- Closes off a pocket of air on the left of a pool cleaner's frame, to bear some of the weight of its overhanging pipe.
- Seats on a flat ASA web, between two curved bands that stand at least 11 mm out from it.
- Datum: floor under the cleaner's centre; x forward, z up, mm.
- The inner band's face runs through about (108, 78), (123, 92), (137, 111) and (141, 132).
- The outer band's face runs through about (122, 74), (149, 96) and (162, 117).
- Lugs on the web, 10 long and 4.8 high, stand at both ends between those points.
- Must stay tight at 3 m depth, 0.3 bar.
- In view, in sun and chlorine. 20,000 a year.

An air pocket needs a closed lid, so the cap is a shallow tray, open toward the web, with its rim cemented to it. It is ASA like the web, so one solvent cement bonds both, and it stands the sun. It is injection moulded.

It follows the bands and lugs with a few tenths of a millimetre of room, and they locate it while the cement sets. At 8 mm high it stays below the bands' edges, which guard it from knocks.

The side walls are 1.5 mm and the face 1.7 mm. At its widest the face spans about 22 mm, so 0.3 bar bends it with about 0.5 x 0.03 x (22/1.7)² = 2.5 MPa, which is low for ASA. The hollow holds about 5 cm³ of air, or 0.05 N of lift before the cap's own weight: a small trim. The outer edge is rounded, and the sides taper 1 degree for release.

The model, in build123d:

```python
"""Left cap. x and z run from the brief's datum; y runs left from the web's face, 1.2 mm left of the cleaner's centre."""

import functools
import math
from build123d import *

PLAY = 0.2
LEAN = 45
AXIS_Z = 42
TUBE_AXIS = Plane(Pos(0, 0, AXIS_Z) * Rot(0, LEAN, 0))
LINER_AT = 166
BOW_AT = 200.5
BAND_T = 3.6
LINER_ROWS = [(6.5, 46.3, 55), (-0.5, 51, 50), (-5, 62, 43.5), (-6.5, 84, 36), (-3.5, 110, 29.5), (5, 133.5, 25.5),
              (19.5, 156, 24), (41, 176, 24), (62, 186.5, 25), (75, 189, 25.5), (85, 187.5, 26)]
LOOP_IN_ROWS = [(139.5, 126, 22), (135, 112, 20.5), (121.5, 93.5, 19), (96, 70.5, 18), (75, 56, 18), (58, 46.2, 19)]
LOOP_OUT_ROWS = [(72, 46, 17), (96, 56.5, 14), (125, 73.5, 12.5), (150, 95, 12.5), (164.5, 117, 14.5), (169.5, 135, 18), (167, 150, 22)]
LINER_ACROSS = [(-30, 27.5), (-15, 31), (0, 32), (15, 30.5), (29, 26)]  # across the tube: offset from its axis, half width
BOW_ACROSS = [(26, 27), (13, 31), (0, 32), (-13, 31), (-27, 27), (-36, 22)]
CAP_FROM, CAP_TO = ((107, 79), (123, 72)), ((139, 132), (164, 116))  # where its ends meet the inner and the outer band
CAP_H, CAP_WALL, CAP_CORNER = 8, 1.5, 3.2


def beside_axis(station, offset):
    """x and z of a point at that station, offset toward the tube's underside."""
    point = TUBE_AXIS.from_local_coords((offset, 0, station))
    return point.X, point.Z


INNER_BAND = [*LINER_ROWS, *((*beside_axis(LINER_AT, v), w) for v, w in LINER_ACROSS), *LOOP_IN_ROWS]
OUTER_BAND = [*LOOP_OUT_ROWS, *((*beside_axis(BOW_AT, v), w) for v, w in BOW_ACROSS)]


@functools.cache
def band_path(inner):
    return Edge.make_spline([(x, 0, z) for x, z, _ in (INNER_BAND if inner else OUTER_BAND)])


def pocket_sides():
    """Points along the two bands' faces, from one end of the caps' pocket to the other."""
    sides = []
    for k, inner in enumerate((True, False)):
        path = band_path(inner)
        a, b = (min((i / 500 for i in range(501)), key=lambda t: (path @ t - Vector(end[k][0], 0, end[k][1])).length) for end in (CAP_FROM, CAP_TO))
        spots = [path @ t + (path % t).cross(Vector(0, 1, 0)) * (BAND_T / 2 + PLAY) for t in (a + (b - a) * i / 4 for i in range(5))]
        sides.append([(p.X, p.Z) for p in spots])
    return sides


def pocket_outline(inset):
    inner, outer = pocket_sides()
    with BuildSketch(Plane.XZ) as outline:
        with BuildLine():
            first = ThreePointArc(*inner[:3])
            TangentArc(inner[2], inner[4], tangent=first % 1)
            Line(inner[4], outer[4])
            ThreePointArc(*outer[::2])
            Line(outer[0], inner[0])
        make_face()
        fillet([v for v in outline.vertices() if math.dist((v.X, v.Y), inner[2]) > 1], CAP_CORNER)
        offset(amount=-inset)
    return outline.sketch


with BuildPart() as cap:
    extrude(pocket_outline(PLAY), amount=CAP_H, dir=(0, 1, 0), taper=1)
    fillet(cap.faces().sort_by(Axis.Y)[-1].edges(), CAP_WALL - 0.3)
    extrude(pocket_outline(PLAY + CAP_WALL), amount=CAP_H - CAP_WALL - PLAY, dir=(0, 1, 0), taper=1, mode=Mode.SUBTRACT)
    fillet(cap.faces().filter_by(Plane.XZ).sort_by(Axis.Y)[1].edges(), 0.5)

result = cap.part
```
